One shaft on each side of a toy crawler takes 0.27 N m at stall from a gear hub to two push-on plastic sprockets, whose bores will follow the section chosen here. Distances run outward from the crawler's middle plane, which the opposite shaft also approaches and which must not be crossed. Round bearings of 3.6 mm bore sit at 0.7 to 3.6 mm and 20.4 to 23.3 mm. Between them a free-running gear has a 3.55 mm bore, and the hub, at 15.7 to 20.2 mm, a 3.5 mm bore with an M2.5 set screw. The sprockets sit at 35 to 51 mm and 58.5 to 72.7 mm; the outer one is pushed on until it bottoms on the shaft's end, which sets its place. A held track pulls 16 N at 43 mm or 20 N at 67 mm. The shaft turns at 60 rpm indoors, and a child pushes the sprockets on by hand. Yearly need: 60,000.

The section must pass a 3.5 mm hole and still turn plastic sprockets anywhere along it. A hexagon 3 mm across its flats is 3.46 mm over its corners, so it fits. It drives without keys or cross-holes and gives the set screw a flat to bear on.

The length is 72 mm, from 0.7 mm, where the inner bearing starts, to 72.7 mm, where the outer sprocket bottoms. Counting only the 3 mm circle inside the hexagon, 270 N mm twists it to 51 MPa, and 20 N x 43.7 mm beyond the outer bearing bends it to about 330 MPa. Drawn C45 wire carries both.

It is cropped from wire already drawn to the hexagon, as a blow can't fill a hexagon 24 times as long as it is wide. Both ends are then chamfered by turning, so sprockets start on easily, and the shaft is zinc plated against rust. In the round bearings the shaft runs on its six corners. At 60 rpm they slide at only 11 mm/s, so this is accepted.

The part in CadQuery (millimetres):

```python
"""Drive shaft. z runs outward from its inner end, which lies 0.7 mm from the crawler's middle plane."""

import math

import cadquery as cq

LEAD_IN = 0.3
SHAFT_AF = 3
SHAFT_OVER_CORNERS = 3.5
SHAFT_LENGTH = 72


def rod(d, length):
    return cq.Workplane("XY").circle(d / 2).extrude(length).faces("<Z or >Z").edges().chamfer(LEAD_IN)


shaft = (
    cq.Workplane("XY")
    .polygon(6, SHAFT_AF / math.cos(math.pi / 6))
    .extrude(SHAFT_LENGTH)
    .intersect(rod(SHAFT_OVER_CORNERS, SHAFT_LENGTH))
)

result = shaft
```
